This shaft turns round parts while a robot sprays them. Datum: the shaft's motor end, with distances along its axis.

A coupling hub covers 0 to 56 and is held by a 12 mm cross pin at 26. Two bought flange bearings with 60 mm bores cover 61 to 127 and 455 to 521, with their balls at 106 and 476. Set screws in their inner rings grip the shaft. A faceplate with a 60 mm bore covers 526 to 611, and is held by another 12 mm cross pin at 553.5.

The drive gives 500 N m at its peak and 300 rpm. The part weighs up to 100 kg, and its centre of mass lies 200 mm beyond the faceplate. The air carries fine titanium dust. We make one a year.

Hub, bearings and faceplate all have a 60 mm bore, so the shaft can be one plain cylinder, 611 mm long, with no steps. They slide on from the ends, and the set screws fix the shaft lengthwise.

The part hangs 335 mm beyond the front bearing: 981 N × 0.335 m = 329 N m, or 16 MPa in a 60 mm shaft. At the faceplate's pin hole it is about 18 MPa. Peak torque adds 12 MPa of shear. C45 bears this easily, even with the bending reversing at every turn.

Torque passes through the two cross pins. Each is cut at two places with 500 / 0.06 = 8.3 kN, which is 74 MPa in a 12 mm pin. The pins need only drilled and reamed holes, where keys would need milled slots.

Round bar is sawn to length and ground so that the bearings fit, then drilled in a jig and blackened.

The model, in build123d:

```python
"""Spindle."""

from collections import namedtuple
from build123d import *

Coupling = namedtuple("Coupling", "od bore length key pin pin_z")
SPINDLE_COUPLING = Coupling(105, 60, 56, 18, 12, 30)
SPINDLE_D = 60
SPINDLE_XS = (39, 650)
FACEPLATE_T = 30
FACEPLATE_HUB = (110, 55)
LOW, HIGH = (Align.CENTER, Align.CENTER, Align.MIN), (Align.CENTER, Align.CENTER, Align.MAX)
ORIGIN = [(0, 0)]


def facing_y(way, y, x=0, z=0):
    return Plane((x, y, z), (1, 0, 0), (0, way, 0))


def drill(face, points, d, depth):
    with Locations(face), Locations(*points):
        Cylinder(d / 2, depth, align=HIGH, mode=Mode.SUBTRACT)


FACEPLATE_X = SPINDLE_XS[1] - FACEPLATE_T - FACEPLATE_HUB[1]
SPINDLE_COUPLING_X = SPINDLE_XS[0] + SPINDLE_COUPLING.length


def cross_hole(d, z, reach=70):
    drill(facing_y(1, reach, 0, z), ORIGIN, d, 2 * reach)


d = SPINDLE_D
length = SPINDLE_XS[1] - SPINDLE_XS[0]
pin = SPINDLE_COUPLING.pin
zs = (SPINDLE_COUPLING_X - SPINDLE_COUPLING.pin_z - SPINDLE_XS[0], FACEPLATE_X + FACEPLATE_HUB[1] / 2 - SPINDLE_XS[0])

with BuildPart() as shaft:
    Cylinder(d / 2, length, align=LOW)
    for z in zs:
        cross_hole(pin, z)

result = shaft.part
```
